- The front shield of a robot vacuum: it takes knocks and carries the forward-looking sensors.
- Datum: centre of its arc, z from the floor, angles from straight ahead, mm.
- Below: a rim, top face z 28.5, edge radius 160. Its lip stands inside the shield at radius 155.3, up to z 36.5. Posts at radius 150, ±11.5° and ±64°, end at z 40 and take 2.2 screws from below.
- Infrared window: z 43 to 62, over ±71°, pressed in from the front.
- Sensor board: top face z 56.6, 2.2 screws from below at radius 138, ±9° and ±46°.
- Receiver turret: 20.5 across, 137.5 ahead, put in from below, shoulder at z 66. Below the shoulder it is up to 22.9 across.
- Behind: a fixed lid edge, radius 114.5, and 114.6 at z 66. From 7 ahead of the datum it turns out to the flanks, behind the shield's ends. Under the gap lies a fixed shelf, top face z 65.5, out to radius 122. The shield moves 3.5 toward the lid and must not touch.
- A knock at one side swings the shield about a sleeve on the far side, 64 from the middle and 119 ahead, until it has moved 3.5 at the near sleeve.
- Load: 100 N rearward at z 35, straight ahead.
- Indoor use; 100,000 a year.

A knock at z 35 lands where the rim's lip stands behind the wall, so the wall only has to pass the load on. I make it 3.5 mm thick in PC-ABS, which is tough enough for furniture. How wall and rim share 100 N still has to be tested.

The wall leans from radius 159 at the foot to 157 at z 63, and that is also its draft. Above, a crowned band runs back to the lid. The band's inner edge turns down as a lip about 2 mm thick. It stops 4.6 mm short of the lid at the top and 4.4 mm at the lip's foot, leaving 0.9 mm at full travel straight back. The lip's front face leans 0.6 degrees toward the lid on its way down, so that the mould's core draws out; leaning the other way, it would catch the core by 0.03 mm.

A knock at one side moves the shield's end farther. The end lies 217 mm across from the far sleeve, and the near sleeve 128 mm, so the end moves back 3.5 × 217 / 128 = 5.9 mm. It also moves 3.0 mm inward, which takes another 0.4 mm, as the lid's flank leans 7 degrees. The arc's gap of 4.4 mm would be 1.9 mm too little for these 6.3 mm. So the ends stop 8.1 mm short of the flank at the top and 7.9 mm at the lip's foot. Farther down, flank and ends lean toward each other by 0.6 degrees each, so at the wall's foot the gap is 7.1 mm, which leaves 0.8 mm. I ask the rim's designer to cut the rim's ends back by 4 mm, as they swing with the shield's.

The same swing sets the gap along the arc. The arc's centre lies 135 mm from the far sleeve, so the lip comes up to 3.5 × 135 / 128 = 3.7 mm nearer to the lid, which leaves 0.7 mm. With 0.5 mm less gap only 0.2 mm would be left, and mouldings this wide vary by more.

The window's seat flares outward by 3 degrees, so the pane goes in easily from the front, until its tabs snap behind the wall. It lies across the mould's draw and costs one slide. Slender posts hang from the band to the rim's screws and to the sensor board, so every screw goes in from below, out of sight.

The part in build123d (millimetres):

```python
"""Bumper. The front is -y; the origin lies on the floor, 5 behind the centre of the bumper's arc."""

import functools
import math
from build123d import *

SKIN = 3.5
DRAFT, SLIGHT = 1, 0.6  # degrees on walls, and on ribs and seats
CORNER = 1
PILOT_S = 1.7
BOSS_S = 4.8
LEAD_IN = 0.3
LID_Z = 75
FRONT_Y, LID_FRONT_R = -5, 114.5  # centre of the bumper's arcs, and the lid's front edge
STEP_Y, STEP_ANGLE, STEP_FILLET = -12, 7, 9  # where that edge turns out to the flanks
RIM_TOP = 28.5
BUMPER_FOOT_R, BUMPER_NECK_R, BUMPER_NECK_Z = 159, 157, 63
BAND = (153.5, 66.5), (137, 71), (112, 73.3)  # crown of the top band, from outside in
GAP, END_GAP = 4.5, 8  # to the lid's front edge, and to its flanks at the bumper's ends, which swing farther
LIP_Z = 66
WINDOW_Z, WINDOW_TOP, WINDOW_ANGLE = 43, 62, 71
TURRET_Y = -142.5
TURRET_D = 20.5
RIM_SCREW_R = 150
RIM_SCREW_ANGLES = (-64, -11.5, 11.5, 64)
RIM_POST_TOP = 40
STRIP_Z = 55
STRIP_SCREW_R, STRIP_SCREW_ANGLES = 138, (-46, -9, 9, 46)
BOARD_T = 1.6


def polar(r, angle, x=0, y=0):
    return x + r * math.cos(math.radians(angle)), y + r * math.sin(math.radians(angle))


def on_bumper(r, angle):
    """A place on the bumper's arc, the angle counted from straight ahead."""
    return polar(r, angle - 90, 0, FRONT_Y)


def lean(height, angle=DRAFT):
    return abs(height) * math.tan(math.radians(angle))


def drafted(outline, z0, z1, angle=DRAFT):
    """The outline at z0 drawn to z1, narrowing by the angle."""
    solid = Solid.extrude(outline.moved(Location((0, 0, z0))), (0, 0, z1 - z0))
    if not angle:
        return solid
    walls = [f for f in solid.faces() if abs(f.normal_at().Z) < 1e-6]
    return solid.draft(walls, Plane((0, 0, z0), z_dir=(0, 0, z1 - z0)), angle)


def polygon(*points):
    return Face(Wire.make_polygon([(*p, 0) for p in points]))


def post(x, y, z0, z1, d, angle=DRAFT):
    """Round, d across at z0, narrowing toward z1."""
    plane = Plane((x, y, z0), x_dir=(1, 0, 0), z_dir=(0, 0, z1 - z0))
    if not angle:
        return Solid.make_cylinder(d / 2, abs(z1 - z0), plane)
    return Solid.make_cone(d / 2, d / 2 - lean(z1 - z0, angle), abs(z1 - z0), plane)


def turned(*profile, at=(0, 0)):
    """A profile of (r, z) turned about an upright axis."""
    face = Face(Wire.make_polygon([(r, 0, z) for r, z in profile]))
    return Solid.revolve(face, 360, Axis.Z).moved(Location((*at, 0), (0, 0, 90)))


def bore(x, y, mouth, end, d, angle=0, lead_in=LEAD_IN):
    """A hole with a lead-in chamfer at its mouth."""
    way = math.copysign(lead_in, end - mouth)
    return turned((0, mouth), (d / 2 + lead_in, mouth), (d / 2, mouth + way), (d / 2 - lean(end - mouth, angle), end), (0, end), at=(x, y))


def pilot(x, y, mouth, end, d):
    """The cored hole for a tapping screw."""
    return bore(x, y, mouth, end, d + 0.05, SLIGHT)


def sector(r, angle):
    """A wedge in front of the bumper's centre, the angle to each side."""
    return polygon((0, FRONT_Y), on_bumper(r, -angle), on_bumper(r, -angle / 2), on_bumper(r, 0), on_bumper(r, angle / 2), on_bumper(r, angle))


def creases(solid):
    """The edges at which faces meet at an angle."""
    normals = {}
    for face in solid.faces():
        for edge in face.edges():
            normals.setdefault(edge, []).append(face.normal_at(edge.position_at(0.5)))
    return [edge for edge, sides in normals.items() if sides[0].dot(sides[-1]) < 0.9]


def upright(x, y, z, turn=0):
    return Location((x, y, z), (0, 0, turn))


def lid_outline(grow=0):
    """The plan of the lid's front, with the wider gap added at the flanks: an arc that turns out to them behind the bumper's ends."""
    edge = lambda x: STEP_Y - grow - (END_GAP - GAP) + (x - LID_FRONT_R) * math.tan(math.radians(STEP_ANGLE))
    with BuildSketch() as plan:
        with Locations(upright(0, FRONT_Y, 0, 90)):
            Circle(LID_FRONT_R + grow)
        Polygon((-180, edge(180)), (-90, edge(90)), (90, edge(90)), (180, edge(180)), (180, 180), (-180, 180), align=None)
        fillet([v for v in plan.vertices() if abs(v.X) < 130 and v.Y < 0], STEP_FILLET - grow)
    return plan.face()


def bumper_wall(z, depth=0):
    """The radius of the bumper's wall at a height, so deep under its face."""
    return BUMPER_FOOT_R - depth + (BUMPER_NECK_R - BUMPER_FOOT_R) * (z - RIM_TOP) / (BUMPER_NECK_Z - RIM_TOP)


def bumper_round(depth):
    """Wall and crowned band, turned about the bumper's centre."""
    band = [(r - depth / 3, z - depth * 0.9) for r, z in BAND]
    with BuildPart() as body:
        with BuildSketch(Plane.YZ) as section:
            with BuildLine():
                Polyline(band[2], (0, band[2][1]), (0, RIM_TOP), (bumper_wall(RIM_TOP, depth), RIM_TOP), (bumper_wall(BUMPER_NECK_Z, depth), BUMPER_NECK_Z))
                if depth:
                    Line((bumper_wall(BUMPER_NECK_Z, depth), BUMPER_NECK_Z), band[0])
                else:
                    TangentArc((BUMPER_NECK_R, BUMPER_NECK_Z), band[0], tangent=(BUMPER_NECK_R - BUMPER_FOOT_R, BUMPER_NECK_Z - RIM_TOP))
                ThreePointArc(*band)
            make_face()
            if depth:
                fillet(section.vertices().filter_by(lambda v: abs(v.Y - BUMPER_NECK_Z) < 1e-3), CORNER)
        revolve(axis=Axis.Z)
    return body.part.moved(Location((0, FRONT_Y, 0)))


@functools.cache
def bumper_body():
    body = bumper_round(0).cut(drafted(lid_outline(GAP + 0.1), LID_Z, RIM_TOP - 1, SLIGHT)).solid()
    return body.fillet(1.2, [e for e in body.edges() if e.center().Z > 40 and (e.center().Z > 72.5 or e.center().Y > -25) and e.bounding_box().min.Z > (RIM_TOP + 1 if abs(e.center().X) < 150 else 0)])


def window_opening(play=0):
    """The window's seat: it flares outward, so that the pane wedges in it."""
    flare = lean(8, 3)
    ring = turned((152, WINDOW_Z + play + flare), (163, WINDOW_Z + play - flare / 2), (163, WINDOW_TOP - play + flare / 2), (152, WINDOW_TOP - play - flare), at=(0, FRONT_Y))
    seat = ring.intersect(drafted(sector(220, WINDOW_ANGLE - play / 2), RIM_TOP, LID_Z, 0)).solid()
    return seat.fillet(2 - play, [e for e in seat.edges() if 10 < e.length < 12])


with BuildPart() as room:
    add(bumper_round(SKIN))
    add(drafted(lid_outline(GAP + 2.2), LID_Z, LIP_Z, SLIGHT), mode=Mode.SUBTRACT)  # the lip's front face, which lets the core draw out downward
    fillet([edge for edge in creases(room.part) if edge.position_at(0.5).Z > LIP_Z + 1], CORNER)
with BuildPart() as bumper:
    add(bumper_body())
    add([room.part, window_opening()], mode=Mode.SUBTRACT)
    add([post(*on_bumper(RIM_SCREW_R, a), 66, RIM_POST_TOP, 4.8, SLIGHT) for a in RIM_SCREW_ANGLES])
    add([post(*on_bumper(STRIP_SCREW_R, a), 69.5, STRIP_Z + BOARD_T, BOSS_S) for a in STRIP_SCREW_ANGLES])
    add([pilot(*on_bumper(RIM_SCREW_R, a), RIM_POST_TOP, RIM_POST_TOP + 14, PILOT_S) for a in RIM_SCREW_ANGLES], mode=Mode.SUBTRACT)
    add([pilot(*on_bumper(STRIP_SCREW_R, a), STRIP_Z + BOARD_T, 68, PILOT_S) for a in STRIP_SCREW_ANGLES], mode=Mode.SUBTRACT)
    add(post(0, TURRET_Y, LID_Z, LIP_Z, TURRET_D + 4.4).intersect(bumper_round(SKIN / 2)).solid())
    add([post(0, TURRET_Y, LIP_Z, WINDOW_TOP, TURRET_D + 2.8, -DRAFT), post(0, TURRET_Y, LIP_Z - 1, LID_Z, TURRET_D + 0.6, SLIGHT)], mode=Mode.SUBTRACT)

result = bumper.part
```
